- Leads a flat cable out of a small servo's case, closes the gap round it and saves it from a sharp bend.
- Cable: three cores side by side, 4.2 x 1.4 mm.
- Opening: 5.45 mm wide, 2.65 high, in a wall 1.05 mm thick. The wall is split there, and its halves close on the part from above and below.
- Inside the wall: a pocket 7.8 mm wide, its floor 1.6 mm below the cable's centre.
- Outside: up to 5 mm out from the wall; the case's underside is 2.7 mm below the cable's centre.
- Pupils tug the cable. Gear grease, dust, -20 to 60 C.
- 100,000 a year; threaded on before the cable is soldered.

The closing case can do the clamping. The neck is 5.8 x 3.0 mm, 0.35 more than the opening each way, so the screws that shut the case squeeze it onto the cable and fill the gap against dust. The hole is the cable's own size, 4.2 x 1.4 mm, and the squeeze turns that into grip.

NBR is chosen for the grease.

Against tugging, a flange 7.6 mm wide and 1.0 thick lies in the pocket and overlaps the opening by about 1.1 mm a side. A 7.0 x 3.8 mm collar outside stops it from being pushed in. The neck between them is 1.10 mm long, 0.05 over the wall.

Beyond the collar a boot tapers over 3.0 mm to 5.8 x 3.0, so the cable bends gradually. The whole stands 4.0 mm out. Everything lies along one straight hole, which a single core pin forms in the mould.

CAD program (build123d, mm):

```python
"""Grommet. Along +x from the outer face of the wall."""

import math
from build123d import *

CASE_L = 40.7
DRAFT = 0.5
LEAN = math.tan(math.radians(DRAFT))
MIDDLE_H = 20.6
FOOT_L = CASE_L - 2 * MIDDLE_H * LEAN
EDGE_R = 0.3
BOTTOM_WALL = 1.05
CORE_D = 1.4
NECK_W = 5.8
NECK_H = 3.0
FLANGE_W, FLANGE_H, FLANGE_T = 7.6, 3.2, 1.0
COLLAR_W, COLLAR_H, COLLAR_T, BOOT_L = 7.0, 3.8, 1.0, 3.0
ROOM_L = FOOT_L - 2 * BOTTOM_WALL

wall = (FOOT_L - ROOM_L) / 2 + 0.05
with BuildPart() as grommet:
    for x, length, width, height in ((-wall - FLANGE_T, FLANGE_T, FLANGE_W, FLANGE_H), (-wall, wall, NECK_W, NECK_H), (0, COLLAR_T, COLLAR_W, COLLAR_H)):
        with BuildSketch(Plane.YZ.offset(x)):
            RectangleRounded(width, height, EDGE_R)
        extrude(amount=length)
    with BuildSketch(Plane.YZ.offset(COLLAR_T)):
        RectangleRounded(COLLAR_W - 0.6, COLLAR_H - 0.4, 0.6)
    with BuildSketch(Plane.YZ.offset(COLLAR_T + BOOT_L)):
        RectangleRounded(NECK_W, NECK_H, 0.6)
    loft()
    with BuildSketch(Plane.YZ):
        SlotOverall(3 * CORE_D, CORE_D)
    extrude(amount=COLLAR_T + BOOT_L, both=True, mode=Mode.SUBTRACT)

result = grommet.part
```
